Small driven wheels steer a robotic mower over wet lawns, and each needs a tyre. Datum: the wheel's centre, with the axial direction outward.

- Axle height: 54 mm above the ground.
- Rim: a drum of 42 mm radius from −32 to 30, with seven ribs along it, 4 wide and 2 high. Its inboard end has a small moulding scar.
- A cap screwed on outside leaves a gap of 2.3 mm beyond the drum's outer end, down to a radius of 38.
- The wheel's carrier passes 58 mm above the centre, and a cable cover 37 mm inboard.
- Up to 38 N of load and 2.6 Nm of torque.
- It should grip grass without tearing it when the wheel turns on the spot.
- Depot staff must be able to replace it by hand.
- 4,000 a year.

Sun and wet point to EPDM. A solid tyre has nothing to puncture, and at 38 N it needs no air.

The bore is about 0.7 mm smaller in radius than the drum, so the tyre is stretched on and holds without glue. Seven grooves take the rim's ribs. At 2.6 Nm each rib passes only about 9 N, even when water gets underneath. The inboard mouth is opened by 1.2 mm, which leads the tyre on and clears the scar. Outside, a 2.5 mm lip is squeezed in the cap's 2.3 mm gap, so the tyre can't walk off.

On a body of 50 mm radius stand blocks up to 54 mm. There are 14 in the middle, staggered rows beside them and 14 round each shoulder. The flanks of the middle and staggered blocks lean about 24°, so soil drops out and the edges don't slice turf. The shoulder blocks' front and rear flanks lean 24° too: the tread scrubs most there when the wheel turns on the spot, and upright flanks would cut into the turf.

The blocks face all ways, so the mould has two side plates and four tread segments.

CAD program (CadQuery, mm):

```python
"""Front tyre."""

import math
import cadquery as cq

SIDES = (-1, 1)  # inboard, outboard
DRAFT = math.tan(math.radians(1))
PIN_DRAFT = 0.55 * DRAFT  # the least that cores and ribs get
FRONT_RIBS = 7
DRUM_RIB = (4, 2)
FRONT_STRETCH = 0.7
TYRE_MOUTH = (3.5, 1.2)  # the bore's mouth clears the scar of the rim's gate, and leads the tyre on: its length and its room round the drum
FRONT_R = 54
FRONT_CARCASS_R, FRONT_DRUM_R, FRONT_TYRE_SIDE, FRONT_BLOCKS = 50, 42, 32, 14


def ring(body, count, start):
    """Copies of a body, evenly spaced about z."""
    return cq.Workplane("XY").polarArray(0, start, 360, count).eachpoint(lambda loc: body.val().moved(loc))


def tapered_block(base, top, length, width, z, lean):
    """A block that points along +x, length by width at its top, with leaning flanks."""
    return (
        cq.Workplane("YZ", origin=(base, 0, z))
        .rect(length + 2 * lean, width + 2 * lean)
        .extrude(top - base, taper=math.degrees(math.atan(lean / (top - base))))
    )


def tread_block(radius, top, length, width, z, lean=1):
    """A block on the tread at +x, with leaning flanks."""
    return tapered_block(radius - 1.5, top, length, width, z, lean)


def shoulder_block(radius, top, side, length, lean):
    """A block that wraps round the tyre's outer shoulder, with leaning front and rear flanks."""
    return (
        cq.Workplane("XZ")
        .polyline([(radius - 6.5, side - 10), (top - 0.5, side - 9), (top - 1, side - 1.5), (top - 4.5, side + 2), (radius - 6, side + 1.8), (radius - 6.5, side - 2)])
        .close()
        .extrude(length, both=True)
        .intersect(tapered_block(radius - 7, top, length, 40, side, lean))
    )


def drum_ribs(radius, count, z0, z1):
    """The ribs along a rim's drum, or their grooves in the tyre."""
    width, height = DRUM_RIB
    rib = (
        cq.Workplane("XY", origin=(radius, 0, z0))
        .rect(2 * height, width)
        .extrude(z1 - z0, taper=math.degrees(math.atan(PIN_DRAFT)))
    )
    return ring(rib, count, 180 / count)


def tyre_mouth(drum_r, bore, side):
    """The corners (r, z) of a tyre's inner mouth, from the bore outward."""
    length, room = TYRE_MOUTH
    return [(bore, length + 2 - side), (drum_r + room - 0.1, length - side), (drum_r + room, -side)]


side, bore = FRONT_TYRE_SIDE, FRONT_DRUM_R - FRONT_STRETCH
shoulder_r = 6
shoulder = shoulder_block(FRONT_CARCASS_R + 2, FRONT_R, side - 1, 10, 4)  # its flanks lean 24 degrees, so that they don't cut turf as the wheel turns on the spot

mouth = tyre_mouth(FRONT_DRUM_R, bore + 0.25, side)
tyre = (
    cq.Workplane("XZ")
    .moveTo(*mouth[0])
    .lineTo(*mouth[1])
    .lineTo(*mouth[2])
    .lineTo(FRONT_CARCASS_R - shoulder_r, -side)
    .tangentArcPoint((FRONT_CARCASS_R, -side + shoulder_r), relative=False)
    .lineTo(FRONT_CARCASS_R, side + 0.5 - shoulder_r)
    .tangentArcPoint((FRONT_CARCASS_R - shoulder_r, side + 0.5), relative=False)
    .lineTo(38, side + 0.5)
    .lineTo(38, side - 2)
    .lineTo(bore - 0.3, side - 2)
    .close()
    .revolve(360, (0, 0, 0), (0, 1, 0))
    .cut(drum_ribs(FRONT_DRUM_R, FRONT_RIBS, -side, side - 2))
)

for block in (shoulder, shoulder.rotate((0, 0, 0), (1, 0, 0), 180), tread_block(FRONT_CARCASS_R, FRONT_R, 8, 8, 0, 2.4)):
    tyre = tyre.union(ring(block, FRONT_BLOCKS, 90))
for s in SIDES:
    block = tread_block(FRONT_CARCASS_R, FRONT_R - 0.3, 8, 7, s * 13, 2.3)
    tyre = tyre.union(ring(block, FRONT_BLOCKS, 90 + 180 / FRONT_BLOCKS))

result = tyre
```
